On one side of a spray head's tilting block, this part is both the pivot and the way in for water at 8 L/min and 100 bar, while the block swings 30° up and 60° down. Measured outward from the block's flank, the fixed fork spans 1 to 14 mm with an 8.1 mm bore, a water gallery 3 mm wide centred at 5.6 mm, 8 x 1 mm O-rings in its own grooves at 2.45 and 8.75 mm, and an 8 x 12 x 3.5 mm bearing at 10.5 to 14 mm; the block offers a 7.5 mm pilot bore 1.5 mm deep, then an M6 x 0.75 thread to 8.6 mm, sealed and locked with anaerobic sealant, with its water way beyond. It goes in from outside, must leave the bearing 0.3 mm of end play, and takes its share of a 20 N recoil; 100 a year.

Running seals need a smooth surface that does not rust, so the pin is stainless 316, turned in one chucking to keep its diameters true to each other.

Water enters at a waist 7.2 mm across, goes through a 2.5 mm cross hole and follows a 3 mm bore into the block. Both O-rings run on the same 8 mm diameter, so pressure between them pushes the pin neither way along the fork.

On assembly the pin slides through both rings. A cross hole flush with the surface would cut the outer one as it passed. The waist sinks it out of reach, and 20° ramps lead the rings over every step.

A 7.5 mm pilot centres the pin in the block, because a thread alone would not. The thread holds the block's pressure: 10 MPa on a 6 mm circle is about 280 N. A 12 mm cap sits 0.3 mm clear of the bearing, and two small holes in it take a pin spanner. A flat underside would cover both rings of the bearing, and when the play closes it would rub on the outer ring, which stands still in the fork. So that face is cut back 0.2 mm outside a 9 mm circle, and can touch only the inner ring.

The part in FreeCAD (millimetres):

```python
"""Swivel pin. The water enters at a waist between two O-rings, which meet only its ramps on the way in. A pilot centres it in the cradle, which is the tilting block; the holes in the cap take a pin spanner."""

import math
import FreeCAD as App
import Part
from FreeCAD import Vector

SIDES = [-1, 1]
FLOAT = 0.3  # end play that keeps the tilt bearing free of preload
HORN_H = 3
TILT_BEARING = (8, 12, 3.5)
FORK_YS = (-34, -21)
SWIVEL_Y = -25.6
CHEEK_Y = 17
CRADLE_YS = (-20, CHEEK_Y - HORN_H)


def tan(a):
    return math.tan(math.radians(a))


UP = Vector(0, 0, 1)
DOWN = Vector(0, 0, -1)
AHEAD = Vector(1, 0, 0)


def turned(profile):
    """A body of revolution from (radius, height) points."""
    points = [Vector(r, 0, h) for r, h in profile]
    return Part.Face(Part.makePolygon(points + points[:1])).revolve(Vector(0, 0, 0), UP, 360)


PIN_THREAD, PIN_L, PIN_WAY, PIN_PILOT = 7.4, CRADLE_YS[0] - FORK_YS[0], CRADLE_YS[0] - SWIVEL_Y, (7.5, 1.5)
PIN_R, PILOT_R, WAIST_R, WAIST_HALF, RAMP = (TILT_BEARING[0] - 0.01) / 2, (PIN_PILOT[0] - 0.03) / 2, 3.6, 1.3, 20
WAIST_ZS = [PIN_WAY + s * (WAIST_HALF + (PIN_R - WAIST_R) / tan(RAMP)) for s in SIDES]
PIN_RELIEF = -PIN_PILOT[1] - 1.3
LAND_R, LAND_H = 4.5, 0.2  # the land under the cap can touch only the bearing's inner ring
PIN_PROFILE = [(0, -PIN_THREAD), (2.6, -PIN_THREAD), (3, 0.4 - PIN_THREAD), (3, PIN_RELIEF), (2.4, PIN_RELIEF), (2.4, -PIN_PILOT[1]), (PILOT_R - 0.15, -PIN_PILOT[1]), (PILOT_R, 0.4 - PIN_PILOT[1]),
               (PILOT_R, 0.2), (PIN_R, 0.2 + (PIN_R - PILOT_R) / tan(RAMP)), (PIN_R, WAIST_ZS[0]), (WAIST_R, PIN_WAY - WAIST_HALF), (WAIST_R, PIN_WAY + WAIST_HALF), (PIN_R, WAIST_ZS[1]),
               (PIN_R, PIN_L + FLOAT), (LAND_R, PIN_L + FLOAT), (LAND_R, PIN_L + FLOAT + LAND_H), (6, PIN_L + FLOAT + LAND_H), (6, PIN_L + 1.5), (5.5, PIN_L + 2), (0, PIN_L + 2)]
# the blind drill with its point, the cross hole through the waist, the spanner holes
PIN_HOLES = [turned([(0, -PIN_THREAD), (1.5, -PIN_THREAD), (1.5, PIN_WAY + 0.5), (0, PIN_WAY + 0.5 + 1.5 / tan(59))]),
             Part.makeCylinder(2.5 / 2, 2 * PIN_R, Vector(-PIN_R, 0, PIN_WAY), AHEAD),
             *[Part.makeCylinder(1.5 / 2, 1.2, Vector(0, s * 3.2, PIN_L + 2), DOWN) for s in SIDES]]

pin = turned(PIN_PROFILE)
for hole in PIN_HOLES:
    pin = pin.cut(hole)

result = pin
Part.show(result)
```
